A hinged flap covers the socket on the side of an outdoor car charger. Unlocked, a spring holds it shut; locked, a bolt does. Positions are from the socket's axis and the panel's face: X toward the wall, Y up, depth inward.
- Recess: X −49 to 54, Y −39.5 to 67.5, 10 mm deep, with a finger scallop at its upper edge.
- Foam seal on its floor: 2 mm thick, 54 to 68 mm across.
- Upright 3 mm hinge pin at X 47.4, depth 6.5. The flap opens 90°.
- Spring coil round the pin, 7 mm across, Y −30 to 61. It gives about 140 N mm when shut, through a 1.4 mm wire end parallel to the pin, 10.6 mm in front of it.
- Lock bolt, 3 × 6 mm, at X −43.5, depth 22. It comes down to Y 32 and withdraws 6 mm.
- Pocket below the bolt: X −48.3 to −41.2, Y 23.7 to 35.7, down to depth 31.5.
- Rain, sun, −30 to 50 °C; strangers may pry at it.
- 20,000 a year.

The spring is weak for a seal this size: 140 N mm at 47 mm from the pin is only 3 N at the seal's centre. So the flap doesn't press flat on the foam but with a ring rib about 1 mm wide at its tip and 61 mm across, placed to sink 0.6 mm into it.

The plate is 96 × 105.6 × 2.5 mm and lies flush with the panel, with 0.7 to 1 mm of gap on its three free sides, so outside the scallop these offer little edge to pry at. The hinge side is different: the plate needs a 6 mm gap there to swing open, and through it a tool can reach the plate's edge, the spring and the pin. Two 4 mm lugs hold the pin beyond the ends of the spring, and the upper one has a hole for the spring's wire. A small boss under the lower lug carries the flap's weight.

The locking hook is 3 mm thick. Its far corner swings out to X −47.7, just inside the pocket. The bolt drops 3.1 mm into a notch in its top edge, and a chamfer there draws the flap home.

It is injection moulded in PC-ABS V0, for toughness in frost. Sun makes plain PC-ABS brittle, so it must be a dark, UV-stabilised grade. Resistance to prying is to be tested, at the hinge side too.

The part in CadQuery (millimetres):

```python
"""Flap."""

import math

import cadquery as cq

WALL, DRAFT, PLAY = 3, 0.6, 0.3
PANEL_X = (-90, 58)
RECESS_Y = (-39.5, 67.5)
RECESS_Z = -10
BACK = RECESS_Z - WALL
FLAP_X, FLAP_Y, FLAP_T = (-48, 48), (-38.8, 66.8), 2.5
FLAP_RIB_D, FLAP_SEAL = 61, 2
HINGE_X = 47.4
HINGE_Z = -6.5
PIN_D = 3
COIL_R = 2.8
COIL_WIRE = 1.4
LEG_RISE = 15
LEG_R = 2.2
LEGS = (6, 8, 3)
LUG = 4
CATCH_X, CATCH_Y, CATCH_Z = (-45, -42), (24.3, 35.1), (-30, -25.6)  # the flap's hook and its barb
FLAP_BOLT = (sum(CATCH_X) / 2, 32, -22)  # its tip
BOLT_W = 6


def blade(xs, *corners):
    """A profile of (Y, Z) corners across the span xs."""
    return cq.Workplane("YZ", origin=(xs[0], 0, 0)).polyline(corners).close().extrude(xs[1] - xs[0])


def hinge_bore(d, ys, x=0, z=0):
    """A round bar along Y; x and z are measured from the hinge."""
    return (
        cq.Workplane("XZ", origin=(HINGE_X + x, ys[1], HINGE_Z + z))
        .circle(d / 2)
        .extrude(ys[1] - ys[0])
    )


def spring_hook():
    """X and Z of the flap spring's hook, from the hinge."""
    a, reach = math.radians(LEG_RISE), LEGS[1] + LEG_R
    return -COIL_R * math.sin(a) - reach * math.cos(a), -COIL_R * math.cos(a) + reach * math.sin(a)


def catch_notch():
    """Where the flap's bolt drops in; its chamfer draws the flap home."""
    floor, top, front = FLAP_BOLT[1] - 0.7, CATCH_Y[1] + 1, FLAP_BOLT[2] + BOLT_W / 2 + 1
    return blade(
        (-80, CATCH_X[1]),
        (floor, front),
        (floor, CATCH_Z[1]),
        (top - 1.8, CATCH_Z[1]),
        (top, CATCH_Z[1] - 1.8),
        (top, front + 4),
    )


def hook_bore(top):
    x, z = spring_hook()
    return hinge_bore(COIL_WIRE + 0.2, (FLAP_Y[1] - LUG, top), x, z)


lug_draft = (-FLAP_T - BACK) * math.tan(math.radians(DRAFT))
lug = (
    cq.Workplane("XZ")
    .polyline([
        (HINGE_X - 24, -FLAP_T),
        (HINGE_X - 24, HINGE_Z),
        (HINGE_X - 13, HINGE_Z),
        (HINGE_X - 13, HINGE_Z - 3.2),
        (FLAP_X[1], HINGE_Z - 3.2),
        (FLAP_X[1], -FLAP_T),
    ])
    .close()
    .extrude(LUG)
    .union(hinge_bore(2 * 3.3, (-LUG, 0)))
    .intersect(
        blade((0, PANEL_X[1]), (-LUG, -FLAP_T), (0, -FLAP_T), (-lug_draft, BACK), (lug_draft - LUG, BACK))
    )
)

flap = (
    cq.Workplane("XY", origin=(sum(FLAP_X) / 2, sum(FLAP_Y) / 2, -FLAP_T))
    .rect(FLAP_X[1] - FLAP_X[0], FLAP_Y[1] - FLAP_Y[0])
    .extrude(FLAP_T)
    .edges("|Z and <X")
    .fillet(4)
    .faces(">Z")
    .edges()
    .fillet(0.8)
)

rib = (-FLAP_T, RECESS_Z + 0.7 * FLAP_SEAL)  # so narrow that the spring alone sinks it into the seal
rib_draft = (rib[0] - rib[1]) * math.tan(math.radians(4))
outer, inner = (FLAP_RIB_D + 2) / 2, (FLAP_RIB_D - 0.8) / 2
flap = flap.union(
    cq.Workplane("XZ")
    .polyline([(inner - rib_draft, rib[0]), (outer, rib[0]), (outer - rib_draft, rib[1]), (inner, rib[1])])
    .close()
    .revolve(360, (0, 0, 0), (0, 1, 0))
)

for y in (FLAP_Y[0] + LUG, FLAP_Y[1]):  # hinge lugs
    flap = flap.union(lug.translate((0, y, 0)))
flap = flap.union(hinge_bore(2 * PIN_D, (RECESS_Y[0] + 0.15, FLAP_Y[0] + 1)))  # thrust boss

(low, high), tip = CATCH_Y, CATCH_Z[0]
catch_draft = (-FLAP_T - tip) * math.tan(math.radians(DRAFT))
catch = blade(
    CATCH_X,
    (low - PLAY, -FLAP_T),
    (low, tip + 1.5),
    (low + 1.5, tip),
    (high - 1.5, tip),
    (high, tip + 1.5),
    (high + PLAY, -FLAP_T),
).intersect(
    cq.Workplane("XZ", origin=(0, FLAP_Y[1], 0))
    .polyline([
        (CATCH_X[0], -FLAP_T),
        (CATCH_X[1], -FLAP_T),
        (CATCH_X[1] - catch_draft, tip),
        (CATCH_X[0] + catch_draft, tip),
    ])
    .close()
    .extrude(FLAP_Y[1] - FLAP_Y[0])
)

result = (
    flap.union(catch)
    .cut(catch_notch())
    .cut(hinge_bore(PIN_D + 0.2, RECESS_Y))
    .cut(hook_bore(FLAP_Y[1]))
)
```
